- Carries a soldering head sideways along a bridge, with its rails behind a slotted face. 20 a year.
- Datum: carriage centre on the belt's centreline; x along travel, y up, z out from the rail seat.
- Four rail blocks centred at x ±24.5, y ±37, tops at z 13, each with M3 threads 20 x 20 apart.
- Face sheet from z 27 to 29, with 8 mm slots at y -19 and 37. Over the full travel they pass a part 66 mm long.
- Head plate at z 33, with M3 holes at x ±26.5, y -19 and 37.
- Belt bracket meets it at z 18, with M3 threads at x -33 and -17, y 10.7.
- At the right end it runs over an idler 18 mm across, whose screw head reaches z 17.75.
- Home flag on the left end: M3 at y -30 and -24, z 20.5.
- Load: 6 kg at 5 m/s² along x; at worst a stalled tip pushes 280 N up at z 157.

The head must be held through two narrow slots, so I leave two walls standing on a plate and mill the whole from one aluminium block. Separate walls would add joints in the path to the tip. The face for the rail blocks is cut first.

The plate is 96 x 102 x 12 mm and ends at z 25, 2 mm behind the face. The walls are 6 mm thick in 8 mm slots and 60 mm long, so they keep 1 mm at the sides and 3 mm at each end of travel. The head's M3 threads go into their ends with 1.5 mm of metal on each side. A stalled tip makes 280 N x 124 mm = 35 N m at the head plate. Over 56 mm that pulls the lower pair with 620 N, which two M3 hold easily.

A channel 40 mm wide and 5 mm deep runs along the back. It clears the idler's screw head by 0.25 mm and lets the carriage travel past the idler. The sixteen block screws sit in counterbores, below the face.

The model, in CadQuery:

```python
"""X carriage."""

import math
import cadquery as cq

PITCH = {2: 0.4, 2.5: 0.45, 3: 0.5, 4: 0.7, 5: 0.8, 6: 1, 8: 1.25}
CLEARANCE = {2: 2.4, 2.5: 2.9, 3: 3.4, 4: 4.5, 5: 5.5, 6: 6.6, 8: 9}
COUNTERBORE = {2: 4.4, 2.5: 5.2, 3: 6.2, 4: 8.2, 5: 9.8, 6: 11}
mgn12_height, mgn12_across, mgn12_along = 13, 20, 20  # MGN12H
thin = 1
belt_t = 0.6
pulley_d = 12.2
carriage_t = 12
relief_h = 18
clamp_t = 8
clamp_top_pitch = 16
belt_back = pulley_d / 2 + belt_t
flag_h = (17, 24)
flag_screw = (7, 13)
x_seat = 407
slot_z = (391, 447)
x_belt_z, x_rail_half, x_carriage_l, x_carriage_w, x_block_pitch, x_clamp_shift = 410, 37, 96, 102, 49, -25
wall_l = 60
wall_t = 6
z_plate_front = 366
z_plate_t = 8
z_plate_back = z_plate_front + z_plate_t


def both(half, about=0):
    return (about - half, about + half)


def middle(span):
    return (span[0] + span[1]) / 2


def tapped(part, plane, points, d, length, grip):
    """The threads for a set of screws; a blind one runs 1.5 pitches past the tip, and its drill 2 more."""
    pitch = PITCH[d]
    depth = math.ceil(2 * (length - grip + 1.5 * pitch)) / 2
    return (
        part.copyWorkplane(cq.Workplane(plane))
        .pushPoints(points)
        .cboreHole(d - pitch, d, depth, depth + 2 * pitch)
    )


low, top = mgn12_height, mgn12_height + carriage_t
wall_top = x_seat - z_plate_back
wall_y = [z - x_belt_z for z in slot_z]

carriage = (
    cq.Workplane("XY", origin=(0, 0, low))
    .rect(x_carriage_l, x_carriage_w)
    .extrude(carriage_t)
)
walls = (
    cq.Workplane("XY", origin=(0, 0, top))
    .pushPoints([(0, y) for y in wall_y])
    .rect(wall_l, wall_t)
    .extrude(wall_top - top)
)
relief = cq.Workplane("XY", origin=(0, 0, low)).rect(x_carriage_l, 40).extrude(relief_h - low)
carriage = carriage.union(walls).cut(relief)

# block screws
block_holes = [
    (x, y)
    for block_x in both(x_block_pitch / 2)
    for block_y in both(x_rail_half)
    for x in both(mgn12_along / 2, block_x)
    for y in both(mgn12_across / 2, block_y)
]
carriage = (
    carriage.copyWorkplane(cq.Workplane("XY", origin=(0, 0, top)))
    .pushPoints(block_holes)
    .cboreHole(CLEARANCE[3], COUNTERBORE[3], carriage_t - 5)
)

# bracket screws
bracket_holes = [(x, belt_back + clamp_t / 2) for x in both(clamp_top_pitch / 2, x_clamp_shift)]
carriage = (
    carriage.copyWorkplane(cq.Workplane("XY", origin=(0, 0, top)))
    .pushPoints(bracket_holes)
    .cboreHole(CLEARANCE[3], COUNTERBORE[3], top - relief_h - 3.5)
)

# flag screws, in the -x end
flag_end = cq.Plane(origin=(-x_carriage_l / 2, 0, 0), xDir=(0, -1, 0), normal=(-1, 0, 0))
flag_holes = [(x_rail_half - b, middle(flag_h)) for b in flag_screw]
carriage = tapped(carriage, flag_end, flag_holes, 3, 6, thin)

# head screws, in the tops of the walls
head_face = cq.Plane(origin=(0, 0, wall_top), xDir=(1, 0, 0), normal=(0, 0, 1))
head_holes = [(x, y) for x in both(wall_l / 2 - 3.5) for y in wall_y]
carriage = tapped(carriage, head_face, head_holes, 3, 12, 4.5)

result = carriage
```
